The track of a microplate sealer stands on the bench on this part, which also guides a sliding bar that lifts the deck above. In mm from the track's middle and up from the bench, two end blocks, 94 wide, stand at 5 up between 261 and 276 to each side, with M4 threads in their feet at ±268.5 along and ±30 across; front and rear walls, 3 thick with outer faces at ±50, also start at 5 up and have screw holes for M3 at ±152.4 and ±228.6 along, 8.5 up; the bar, 12 wide, slides lengthwise along the middle with its underside at 10 and presses down with 40 N of deck and 60 N of sealing force. Spilt liquid and 70% ethanol must drain to the rear, where a cabinet covers the middle 225 mm, and 80 are needed a year.

Foot, guide and drain are at different heights, so the base is milled from one 6061 aluminium plate, 559 x 100 x 12 mm, and anodised.

Its rim is cut down to 5 mm. The walls stand on ledges 3 mm wide and are screwed to the flanks of the raised floor. Their M3 threads, 8 mm deep, lie midway up the 7 mm flank. The end blocks stand on the rim's ends, held by M4 screws from below in countersinks, so that the base lies flat.

A groove 12.4 mm wide and 2 mm deep guides the bar with 0.2 mm on each side.

Liquid would collect in that groove. A channel 12 mm wide starts in it with its floor at 2 mm, 8 mm lower, and runs out below the rear wall through an opening 3 mm high. It lies 207 mm from the middle, well beyond the cabinet's side at 112.5 mm, so the outlet is free.

The part in build123d (millimetres):

```python
"""Track base."""

from build123d import *

UP, DOWN, FRONT, REAR, RIGHT, LEFT = (0, 0, 1), (0, 0, -1), (0, 1, 0), (0, -1, 0), (1, 0, 0), (-1, 0, 0)
ABOVE, BELOW, CUT = (Align.CENTER, Align.CENTER, Align.MIN), (Align.CENTER, Align.CENTER, Align.MAX), Mode.SUBTRACT


def grid(us, vs):
    return [(u, v) for u in us for v in vs]


def pair(half, middle=0):
    return middle - half, middle + half


PITCH = {2.5: 0.45, 3: 0.5, 3.5: 0.6, 4: 0.7, 5: 0.8, 6: 1, 8: 1.25, 10: 1.5, 16: 1.5, 20: 1.5}
CLEAR = {2.5: 2.9, 3: 3.4, 3.5: 3.9, 4: 4.5, 5: 5.5, 6: 6.6}
SINK = {3: 6.3, 3.5: 8.2, 4: 9.4, 5: 10.4, 6: 12.6}  # ISO 15065
TRACK_L = 559
TRACK_W = 100
LIP = 5
FLOOR = 12
WALL_T = 3
WALL_X = 276
INSIDE = TRACK_W / 2 - WALL_T
FOOT_HOLES = grid((-228.6, -152.4, 152.4, 228.6), [8.5])
DRAIN_X, DRAIN_W, DRAIN_Z = -207, 12, 2
END_FOOT = 15
END_SCREWS = pair(30)
WEDGE_T = 12
WEDGE_PLAY = 0.2
GROOVE = 2


def at(point, way=UP, x=None):
    """A place whose z points along way."""
    return Plane(point, x_dir=x or (FRONT if way in (LEFT, RIGHT) else RIGHT), z_dir=way).location


def on_y(y, points, about=(0, 0)):
    return [(x + about[0], y, z + about[1]) for x, z in points]


def on_z(z, points, about=(0, 0)):
    return [(x + about[0], y + about[1], z) for x, y in points]


def block(xs, ys, zs, mode=Mode.ADD):
    with Locations((min(xs), min(ys), min(zs))):
        Box(abs(xs[1] - xs[0]), abs(ys[1] - ys[0]), abs(zs[1] - zs[0]), align=Align.MIN, mode=mode)


def drill(points, way, d, depth, sink=0):
    """Holes into a face that looks along way."""
    with Locations(*[at(p, way) for p in points]):
        Cylinder(d / 2, depth, align=BELOW, mode=CUT)
        if sink:
            Cone(d / 2, sink / 2, (sink - d) / 2, align=BELOW, mode=CUT)


def countersink(points, way, m, depth):
    """In thin sheet the hole is wider, so that a land is left."""
    drill(points, way, max(CLEAR[m], round(SINK[m] - 1.4 * depth, 1)), depth, SINK[m])


def tap(points, way, m, depth):
    """Blind threads, drilled three pitches deeper."""
    drill(points, way, m, depth)
    drill(points, way, m - PITCH[m], depth + 3 * PITCH[m])


with BuildPart() as base:
    Box(TRACK_L, TRACK_W, LIP, align=ABOVE)
    block(pair(WALL_X - END_FOOT), pair(INSIDE), (LIP, FLOOR))
    block(pair(WALL_X), pair(WEDGE_T / 2 + WEDGE_PLAY), (FLOOR - GROOVE, FLOOR), CUT)  # guides the wedge bar
    with BuildSketch(Plane.XY.offset(DRAIN_Z)), Locations((DRAIN_X, -TRACK_W / 2)):  # spills run from the groove out under the rear wall
        SlotCenterToCenter(TRACK_W, DRAIN_W, rotation=90)
    extrude(amount=FLOOR, mode=CUT)
    countersink(on_z(0, grid(pair(WALL_X - END_FOOT / 2), END_SCREWS)), DOWN, 4, LIP)
    for y, way in ((-INSIDE, REAR), (INSIDE, FRONT)):
        tap(on_y(y, FOOT_HOLES), way, 3, 8)

result = base.part
```
